When the lid of a musical box shuts, this part passes its movement down through the side wall to a sprung wire that stops the tune.

Heights are from the wall's rim, on the axis of the hole.

- It slides in a guide with a 2.5 mm bore, which runs from the rim down to 44.3 mm below it.
- Guide and part go in together from above, through a 3.6 mm hole in the wall.
- At rest the wire's top is 45.5 mm below the rim. The wire is 1 mm thick, bent in a loop, and pushes up with at most 0.42 N.
- The shut lid stops 0.4 mm above the rim here. The stroke must be 3 to 5 mm.
- It must not fall out or rise further when the box is turned over with the lid open.
- Indoors, unlubricated; 3,000 a year.

It has to be stopped by the guide's lower end, yet pass the wall's hole from above. A head at the bottom does both: 3.3 mm across, larger than the 2.5 mm bore and smaller than the 3.6 mm hole. It is 1.2 mm high, which just fills the space between guide and wire at rest.

The stem is 2 mm, with 0.25 mm of room all round, so it slides dry. The overall length of 50 mm puts the top 4.5 mm above the rim, and the lid presses it down 4.1.

I make it from brass wire, which won't rust in the bore. The head takes about 3.3 mm of wire, 1.6 diameters, short enough to upset without buckling. Tumbling takes off the burrs.

The part in CadQuery (millimetres):

```python
"""Plunger. The head stands on the stop wire, and the end of the guide stops it.

z = 0 is the underside of the head, 45.5 mm below the wall's rim at rest; z points up.
"""

import cadquery as cq

WALL_H = 67
BOARD_T = 7
FIELD = 2  # raised field on the base, inside the walls
FOOT_H = 20
WALL_Z = FOOT_H + BOARD_T
FLOOR_Z = WALL_Z + FIELD
RIM_Z = WALL_Z + WALL_H
LID_GAP = 0.5  # at the hinges, so that the lid shuts on its front rail and doesn't bind
DRUM_Z = 12
BLADE = 0.5
COMB_Z = DRUM_Z + BLADE
PLUNGER_D = 2
STROKE = 4
HEAD_D = 3.3
HEAD_H = 1.2
WIRE_D = 1
AXLE_H = 6.5
AXLE_Z = FLOOR_Z + COMB_Z + AXLE_H
PLUNGER_Z = AXLE_Z + WIRE_D / 2
PLUNGER_L = RIM_Z + LID_GAP + STROKE - PLUNGER_Z

result = (
    cq.Workplane("XY")
    .circle(HEAD_D / 2)
    .extrude(HEAD_H)
    .faces(">Z")
    .workplane()
    .circle(PLUNGER_D / 2)
    .extrude(PLUNGER_L - HEAD_H)
)
```
